This piece closes the motor's bay in a robot joint and carries the shaft's rear bearing, the brake's catch and the drive board; 1,500 are needed a year. Heights run from its seat, a shoulder round an 83 mm bore in a 114 mm room, with four M4 threads on a 100 circle at ±30° and ±160°: the 47 x 12 bearing starts at -7 with a 1.5 high, 138 N spring washer above it, a 36 mm collar turns in the middle, and at +12 and 105° a 6 x 12 brake pin with a 7.5 x 1 head slides radially, 0.6 off a 42 mm star when drawn, 3 inward when dropped, taking 80 N sideways. The pin's 20 x 16 x 13 solenoid has its feet at +8; three M3 board spacers (72 circle), four M3 cap posts (100 circle), an encoder reader, an 8 mm bush for the motor leads and, at 0°, the bus wires and the M3 post that they are tied to also need places.

Bearing, pilot and seat must run true to each other, so I turn them in one holding from 6061 bar; at this number a casting would still need all those cuts. The pilot is 82.99 for the 83 bore. The bearing's seat is 13.5 deep, for 12 of bearing and 1.5 of washer, and ends in a lip with a 37 mm bore that clears the collar.

The flange is 8 thick, which puts its deck at the solenoid's feet. The pin needs a guide in solid metal, as the solenoid can't take the star's blow. The lathe leaves a ring 9 high on the deck, and the mill cuts it down to one lug, 14 wide and 7.6 long, with a reamed 6 mm hole. Its outer face, at radius 29.6, stops the pin's head after 3 mm.

The solenoid's body hangs 2.5 below its feet, so it gets a pocket 3 deep. A notch 18 wide in the rim lets the bus wires up.

The model, in CadQuery:

```python
"""Large carrier. Its seat, from which the brief counts heights, lies at z = 33 here; +z looks toward the drive board."""

import math
import cadquery as cq

CENTRED = 0.01  # least play of the pilots that centre the motor shaft in its gear: fine-turned and gauged to H6/g5
EDGE = 0.4  # lead-in
PITCH = {2.5: 0.45, 3: 0.5}
CLEAR = {4: 4.5}
DRILL_POINT = 140
LIP_T = 1.5
PRELOAD_H = 1.5
PIN_HEIGHT = 4
PIN_STROKE = 3
PIN_GAP = 0.6
LUG_WALL = 2
PIN_HEAD = (1.5, 1)
SPACER_THREAD = 5.5  # deep, in the carrier
SOLENOID_ANGLE, READER_ANGLE, LEAD_ANGLE = 105, -105, -150
READER_FEET = [(7, -8.7), (7, 8.7)]  # from the star's tips
CARRIER_ANGLES = (30, 160, -160, -30)
SPACER_ANGLES = (48, 180, -48)

barrel = 122
wall = 4
posts = (100, (45, 140, -140, -45))  # circle, angles
bearing = (47, 12)  # outside, width
seal = 40
stator = 85  # across
seat, deck, screw, screw_circle = 33, 41, 4, 100  # underside, top, screw, screw circle
star = 42  # across its tips
pin = (6, 12)  # across, long
solenoid = (20, 16, 13, 23)  # long, wide, high, between its screws
spacer_circle = 72
lead_hole = 8

rear_bearing = deck - LIP_T - PRELOAD_H - bearing[1]
pin_tail = star / 2 + PIN_GAP + pin[1]  # its radius, with the brake off
pin_stop = pin_tail - PIN_HEAD[1] - PIN_STROKE  # radius of the face that its head drops on
inside, outside, top = star + 2, 2 * pin_stop, deck + PIN_HEIGHT + pin[0] / 2 + LUG_WALL  # of the brake pin's lug
room = barrel - 2 * wall
pilot = stator - 2
solenoid_front = pin_tail + EDGE
solenoid_feet = [(solenoid_front + solenoid[0] / 2 + 0.5, side * solenoid[3] / 2) for side in (-1, 1)]
reader_feet = [(star / 2 + x, y) for x, y in READER_FEET]
tie_post = pilot / 2 - 2.5  # its radius, at the bus notch
lead_circle = pilot - lead_hole - 2
bearing_lip = seal - 3


def polar(radius, angle):
    return radius * math.cos(math.radians(angle)), radius * math.sin(math.radians(angle))


def circle_of(diameter, angles):
    return [polar(diameter / 2, a) for a in angles]


def turned(spots, angle):
    """The spots, turned about Z."""
    c, s = polar(1, angle)
    return [(x * c - y * s, x * s + y * c) for x, y in spots]


def above(z):
    return cq.Workplane("XY", origin=(0, 0, z))


def drill_tapped(body, spots, d, depth):
    """Cuts blind tapped holes into the deck; d is the thread."""
    core = round(d - PITCH[d], 2)
    drilled = depth + 1.6 * PITCH[d]
    point = core / 2 / math.tan(math.radians(DRILL_POINT / 2))
    bit = (
        cq.Workplane("XZ")
        .polyline([(0, 0), (d / 2, 0), (d / 2, -depth), (core / 2, -depth), (core / 2, -drilled), (0, -drilled - point)])
        .close()
        .revolve(360, (0, 0, 0), (0, 1, 0))
    )
    for x, y in spots:
        body = body.cut(bit.translate((x, y, deck)))
    return body


# Flange, pilot and bearing seat with its lip
carrier = (
    above(seat)
    .circle((room - 3) / 2)
    .extrude(deck - seat)
    .edges("%CIRCLE")
    .chamfer(EDGE)
    .faces("<Z")
    .workplane()
    .circle((pilot - CENTRED) / 2)
    .extrude(seat - rear_bearing)
    .faces("<Z")
    .workplane()
    .cboreHole(bearing_lip, bearing[0], deck - LIP_T - rear_bearing)
    .faces("<Z")
    .edges()
    .chamfer(EDGE)
    .edges(cq.selectors.RadiusNthSelector(0))
    .chamfer(EDGE)
)

# The way of the bus wires from the port's window up to the board
notch = (
    above(seat)
    .center(pilot / 2 + 2, 0)
    .box(barrel - pilot / 2 - 2, 18, deck - seat, centered=(False, True, False))
    .edges("|Z")
    .fillet(3.5)
)
carrier = carrier.cut(notch)

# A pocket, open to the rim, that sinks the large solenoid to the pin's height
bed_depth = solenoid[2] / 2 - PIN_HEIGHT + 0.5
solenoid_bed = (
    above(deck - bed_depth)
    .center(solenoid_front - PIN_STROKE, 0)
    .box(PIN_STROKE + solenoid[0] + 8, solenoid[1] + 1, bed_depth, centered=(False, True, False))
    .edges("|Z")
    .fillet(3.2)
    .rotate((0, 0, 0), (0, 0, 1), SOLENOID_ANGLE)
)
carrier = carrier.cut(solenoid_bed)

# The brake pin's lug, part of a turned ring, and the pin's guide
lug = (
    above(deck)
    .circle(outside / 2)
    .circle(inside / 2)
    .extrude(top - deck)
    .faces(">Z")
    .edges()
    .chamfer(EDGE)
    .intersect(above(deck).box(outside, pin[0] + 4 * LUG_WALL, top - deck, centered=(False, True, False)))
    .cut(cq.Workplane("YZ", origin=(0, 0, deck + PIN_HEIGHT)).circle(pin[0] / 2).extrude(outside))
    .rotate((0, 0, 0), (0, 0, 1), SOLENOID_ANGLE)
)
carrier = carrier.union(lug)

# Through holes: carrier screws, posts, solenoid, motor leads, tie post
carrier = (
    carrier.copyWorkplane(above(deck))
    .pushPoints(circle_of(screw_circle, CARRIER_ANGLES))
    .hole(CLEAR[screw])
    .pushPoints(circle_of(*posts))
    .hole(3)
    .pushPoints(turned(solenoid_feet, SOLENOID_ANGLE))
    .hole(2.5)
    .pushPoints(circle_of(lead_circle, [LEAD_ANGLE]))
    .hole(lead_hole)
    .pushPoints([(tie_post, 0)])
    .hole(3)
)

# Blind threads: spacers, reader
carrier = drill_tapped(carrier, circle_of(spacer_circle, SPACER_ANGLES), 3, SPACER_THREAD)
carrier = drill_tapped(carrier, turned(reader_feet, READER_ANGLE), 2.5, 4.2)

result = carrier
```
